- The rear lid of a servo motor: it closes the cup that holds the encoder, and is opened to change a lead.
- Datum: the cup's rear face, bare aluminium. The mouth is bored to 69 mm, 6.5 mm deep.
- Four blind M3 threads, 7 mm deep, lie on a 76.4 mm circle, the first at -27°.
- Inside, the encoder's socket comes to 1.2 mm below the datum near the middle. Lead wires cross under the mouth's edge 5.4 mm below it.
- Outside, it must stay within the motor's 80 mm square.
- Hosing down and dust, IP65, about 100 °C. It must be earthed through the cup.
- Yearly need: 20,000.

A lid that must be earthed and hose-proof suits metal, and at 20,000 a year a die casting in A380 gives ears, spigot and hollow in one shot. Only the spigot and seat are turned. The seat is masked when the lid is painted, so bare metal meets bare metal.

The spigot is 68.93 mm, an easy slide in the 69 mm mouth. Its groove, 2 mm wide and 1.2 deep, squeezes a 1.5 mm O-ring by 20%. It is 5 mm long and so stops 0.4 mm above the wires.

The flange is 3 mm thick and hollowed to 2.2 mm in the middle, which leaves 2 mm over the encoder's socket. Four 7 mm ears with 3.4 mm holes reach the screws outside the O-ring, so no screw hole needs a seal. The lid's round body is 72.8 mm across.

The part in FreeCAD (millimetres):

```python
"""Encoder cover."""

import math
import FreeCAD as App
import Part
from FreeCAD import Vector

FRAME = 80
EDGE = 0.4  # broken edges and lead-ins
SLIP = 0.07  # H8/f7: the cover's spigot is this much under its bore
STOCK = 0.5  # left on cast faces that are turned
CORE_DRAFT = 3  # draft of the hollow, the screw holes and the flange's outside edge
SPIGOT_L = 5
ORING_GROOVE = (2, 1.2)  # width and depth, for 20% squeeze
ORING_LAND = 1.2  # from the seat face to the groove
MOUTH = (69, 6.5)  # the bore for the cover, and its depth
COVER_T = 3
COVER_D = 72.8
COVER_WALL = 2.2
COVER_RIM_D = 63.4  # inside its spigot
COVER_PCD = 76.4
COVER_ANGLE = -27
COVER_EAR = 7
COVER_HOLE = 3.4
EAR_FILLET = 2


def polar(radius, angle, z=0):
    return Vector(radius * math.cos(math.radians(angle)), radius * math.sin(math.radians(angle)), z)


def toward(start, end, distance):
    """The point at a distance from start, on the way to end."""
    return start + (end - start).normalize() * distance


def narrowing(length, angle):
    return length * math.tan(math.radians(angle))


def half_section(*points):
    """Half of a turned section, from (radius, z) corners."""
    corners = [Vector(x, 0, z) for x, z in points]
    return Part.Face(Part.makePolygon(corners + corners[:1]))


def rims(part, z):
    return [e for e in part.Edges if abs(e.CenterOfMass.z - z) < 0.001]


def spigot(bore, seat, way, under=SLIP):
    """A turned spigot with its O-ring groove, from the tip to the seat face; way is +1 if it points to the rear."""
    r, (width, depth) = (bore - under) / 2, ORING_GROOVE
    steps = [(r - EDGE, SPIGOT_L), (r, SPIGOT_L - EDGE), (r, ORING_LAND + width), (bore / 2 - depth, ORING_LAND + width), (bore / 2 - depth, ORING_LAND), (r, ORING_LAND), (r, 0)]
    return [(x, seat + way * z) for x, z in steps]


COVER_SCREWS = [polar(COVER_PCD / 2, COVER_ANGLE + 90 * k) for k in range(4)]


def flange_outline(z):
    """The flange's outside edge at a height, with its draft: a disc with four ears, blended by fillets."""
    inset = narrowing(z + STOCK, CORE_DRAFT)
    disc = COVER_D / 2 - inset
    ear = COVER_EAR / 2 - inset
    blend = EAR_FILLET + inset
    # the fillets' centres, from the triangle of disc, ear and fillet
    d, to_disc, to_ear = COVER_PCD / 2, COVER_D / 2 + EAR_FILLET, COVER_EAR / 2 + EAR_FILLET
    spread = math.degrees(math.acos((d**2 + to_disc**2 - to_ear**2) / (2 * d * to_disc)))

    edges = []
    for k, screw in enumerate(COVER_SCREWS):
        angle = COVER_ANGLE + 90 * k
        centre = screw + Vector(0, 0, z)
        before = polar(to_disc, angle - spread, z)
        after = polar(to_disc, angle + spread, z)
        p1 = polar(disc, angle - spread, z)
        p2 = toward(centre, before, ear)
        p3 = toward(centre, after, ear)
        p4 = polar(disc, angle + spread, z)
        p5 = polar(disc, angle + 90 - spread, z)
        edges += [
            Part.Arc(p1, toward(before, (p1 + p2) * 0.5, blend), p2).toShape(),
            Part.Arc(p2, polar(d + ear, angle, z), p3).toShape(),
            Part.Arc(p3, toward(after, (p3 + p4) * 0.5, blend), p4).toShape(),
            Part.Arc(p4, polar(disc, angle + 45, z), p5).toShape(),
        ]
    return Part.Wire(edges)


def cover_casting():
    casting = Part.makeLoft([flange_outline(-STOCK), flange_outline(COVER_T)], True, True)
    casting = casting.makeFillet(EDGE, rims(casting, COVER_T))

    r, length = MOUTH[0] / 2 + STOCK, SPIGOT_L - STOCK
    boss = Part.makeCone(r, r - narrowing(length, 2), length, Vector(0, 0, -STOCK), Vector(0, 0, -1))
    casting = casting.fuse(boss).removeSplitter()

    r, length = COVER_RIM_D / 2, SPIGOT_L + COVER_T - COVER_WALL
    hollow = Part.makeCone(r, r - narrowing(length, CORE_DRAFT), length, Vector(0, 0, -SPIGOT_L))
    hollow = hollow.makeFillet(1, rims(hollow, COVER_T - COVER_WALL))
    casting = casting.cut(hollow)

    r, length = COVER_HOLE / 2, COVER_T + STOCK
    for screw in COVER_SCREWS:
        hole = Part.makeCone(r, r + narrowing(length, CORE_DRAFT), length, screw - Vector(0, 0, STOCK))
        casting = casting.cut(hole)
    return casting


turning = half_section(*spigot(MOUTH[0], 0, -1), (FRAME, 0), (FRAME, -SPIGOT_L))
cover = cover_casting().cut(turning.revolve(Vector(0, 0, 0), Vector(0, 0, 1), 360))

result = cover.removeSplitter()
Part.show(result)
```
